Inside a square camera housing, this block holds a 29 × 29 × 42 mm camera so that its lens looks out along the housing's axis. The housing's floor is 38 mm wide, with 2 mm radii in its corners, and lies 27.5 mm below the axis; two countersunk M4 screws come up through it on the centre line, 28 mm apart, and reach 7 mm in. The camera's underside has two M3 threads, 5 mm deep and 20 mm apart across the housing, midway between those screws. The camera weighs 230 g with its lens and gives off 3 W, the rover it rides on works outdoors, and only one block is needed.

The height is the one size that counts: 27.5 − 14.5 = 13 mm puts the camera on the axis. So the block is milled from 6061, underside, outline and holes first, and then faced to height.

Its plan is 32 × 42 mm. That supports the camera's full length and leaves 3 mm on each side of the housing's floor, clear of the corner radii. Over that area, 13 mm of aluminium passes the camera's 3 W into the housing with a drop of about 0.2 K.

The camera's screws go in from below, so their heads must vanish before the block meets the floor. Counterbores 6.5 mm wide and 4.5 mm deep hide the 3 mm heads and let M3 × 12 screws reach 3.5 mm into the camera. The two M4 threads are blind and 8.5 mm deep, so their screws can't touch the camera.

The part in build123d (millimetres):

```python
"""Camera sled."""

from build123d import *

VALVE_D = 7.7
HOUSING_INSIDE = 55
CAMERA_SQUARE = 29
C_MOUNT = 25.4
SLED_W, SLED_L, SLED_H = 32, 42, (HOUSING_INSIDE - CAMERA_SQUARE) / 2
SLED_SCREWS, CAMERA_SCREWS, SLED_SINK, SLED_SINK_D = (-14, 14), (-10, 10), 4.5, 6.5
PITCH = {3: 0.5, 4: 0.7, 5: 0.8, 6: 1, 8: 1.25, 10: 1.5, 12: 1.5, 16: 1.5, 22: 1.5, VALVE_D: 0.794, C_MOUNT: 0.794}  # fine from M12, as on glands
CLEAR = {3: 3.4, 4: 4.5, 5: 5.5, 6: 6.6, 8: 9}
UP = (0, 0, 1)
STANDING = (Align.CENTER, Align.CENTER, Align.MIN)


def plain(at, along, d, depth):
    """A drilled hole that starts at a face and runs along a direction."""
    return {"at": list(at), "along": list(along), "d": d, "depth": depth}


def tapped(at, along, size, thread, through=False):
    """A tapped hole; a blind one is drilled two pitches deeper than its thread."""
    return plain(at, along, round(size - PITCH[size] + 0.01, 1), thread + 2 * PITCH[size]) | {"tap": size, "tap_depth": thread + 2 * PITCH[size] * through} | ({"depth": thread + 4 * PITCH[size]} if through else {})


def drill(holes):
    """Cuts holes out of the part that is being built."""
    cutters = []
    for h in holes:
        r, depth = h["d"] / 2, h["depth"]
        if "tap" in h:
            mouth = [(h["tap"] / 2, 0), (h["tap"] / 2, h["tap_depth"]), (r, h["tap_depth"])]
        elif "countersink" in h:
            mouth = [(h["countersink"] / 2, 0), (r, h["countersink"] / 2 - r)]
        else:
            mouth = [(r, 0)]
        half = Face(Wire.make_polygon([(x, 0, z) for x, z in [(0, 0), *mouth, (r, depth), (0, depth + 0.6 * r)]]))
        cutters.append(Plane(h["at"], z_dir=h["along"]).location * Solid.revolve(half, 360, Axis.Z))
    add(cutters, mode=Mode.SUBTRACT)


SLED_HOLES = [plain((x, 0, 0), UP, CLEAR[3], SLED_H) for x in CAMERA_SCREWS] + [tapped((0, y, 0), UP, 4, 8.5) for y in SLED_SCREWS]

with BuildPart() as sled:
    Box(SLED_W, SLED_L, SLED_H, align=STANDING)
    drill(SLED_HOLES)
    with Locations(*[(x, 0) for x in CAMERA_SCREWS]):
        Cylinder(SLED_SINK_D / 2, SLED_SINK, align=STANDING, mode=Mode.SUBTRACT)

result = sled.part
```
